The scale's dial needs a clear cover. Heights are from the top of the foot mat, radii from the dial axis. It drops into a round housing with an inside radius of 93 mm at the floor (2 mm up) and 94.4 mm at its top edge (28.5 mm up), and hangs on that edge. A key 7.6 mm wide on the housing wall, at 225°, ends 6 mm up. The dial face's top is at 3.5 mm. A bezel holds the cover down: its underside is at 30 mm, its top at 32 mm, its bore 93 mm in radius. The needle's hub reaches 19 mm, and the cover can sink another 1.3 mm towards it. Expect splashes, and wiping with 20 N; leaning hands rest on the bezel. 50,000 are needed each year.

Clear polystyrene moulds to a glassy surface from a polished tool and is cheap. It is brittle, which is acceptable where nobody leans.

The window is 2 mm thick with its underside at 30 mm, 11 mm above the hub. Wiping with 20 N at the middle bends it by at most 0.52 × 20 × 90.5² / (3,200 × 2³) = 3.3 mm, so it stays clear even when sunk. Its top is flush with the bezel, with 0.8 mm of air round it.

A 1.5 mm rim of 97 mm radius lies on the housing's edge and is clamped by the bezel, which also hides the gate. A deep wall goes down to 4 mm, just above the face. Single ribs and pairs of ribs on its outside centre its lower end in the housing, with about 0.2 mm of play at the single ribs. One pair, with about 8.3 mm between its ribs at the bottom, straddles the key and stops the cover from turning.

The model, in CadQuery:

```python
"""Cover. Its rim lies between housing and bezel; its deep wall has four ribs, and four lugs of two ribs each."""

import cadquery as cq

WALL = 2
RIB = 1.2
DRUM_R = 95
BEZEL_BORE_R = 93
BEZEL_TOP = 32
BEZEL_SEAT = BEZEL_TOP - WALL
LIP_Z = 26.5
FACE_T = 1.5
FACE_TOP = WALL + FACE_T
COVER_R, COVER_WALL, COVER_GAP, LUG_W = 90.5, 1.5, 0.8, 9
COVER_RIM_R = 97
KEY_ANGLE = 225


def rounded(corners):
    """A sketch from an outline."""
    points = [c[:2] for c in corners]
    sketch = cq.Sketch().polygon(points + points[:1])
    for x, y, r in (c for c in corners if len(c) == 3):
        sketch = sketch.vertices(cq.selectors.NearestToPointSelector((x, y, 0))).fillet(r).reset()
    return sketch


def turned(corners):
    """A body of revolution about z from its outline (r, z)."""
    return cq.Workplane("XZ").placeSketch(rounded(corners)).revolve(360, (0, 0, 0), (0, 1, 0))


low, seat, outside, window = FACE_TOP + 0.5, LIP_Z + WALL, COVER_R + COVER_WALL, BEZEL_BORE_R - COVER_GAP
cover = turned([(COVER_R + 0.25, low), (outside - 0.25, low), (outside, seat, 0.5), (COVER_RIM_R, seat), (COVER_RIM_R - 0.1, BEZEL_SEAT),
                (window, BEZEL_SEAT), (window - 0.1, BEZEL_TOP, 1), (0, BEZEL_TOP), (0, BEZEL_SEAT), (COVER_R, BEZEL_SEAT, 0.5)])

rib_r = DRUM_R - WALL - WALL / 2
lug_ribs = [
    cq.Location((0, 0, 0), (0, 0, 1), KEY_ANGLE + turn) * cq.Location((rib_r + 0.1, y, 0))
    for turn in (0, 90, 180, 270)
    for y in (-LUG_W / 2, LUG_W / 2)
]
ribs = (
    cq.Workplane("XY", origin=(0, 0, seat))
    .polarArray(rib_r + 0.2, 0, 360, 4)
    .rect(WALL, RIB)
    .pushPoints(lug_ribs)
    .rect(WALL, RIB)
    .extrude(low + 0.5 - seat, taper=0.6)
)

result = cover.union(ribs)
```
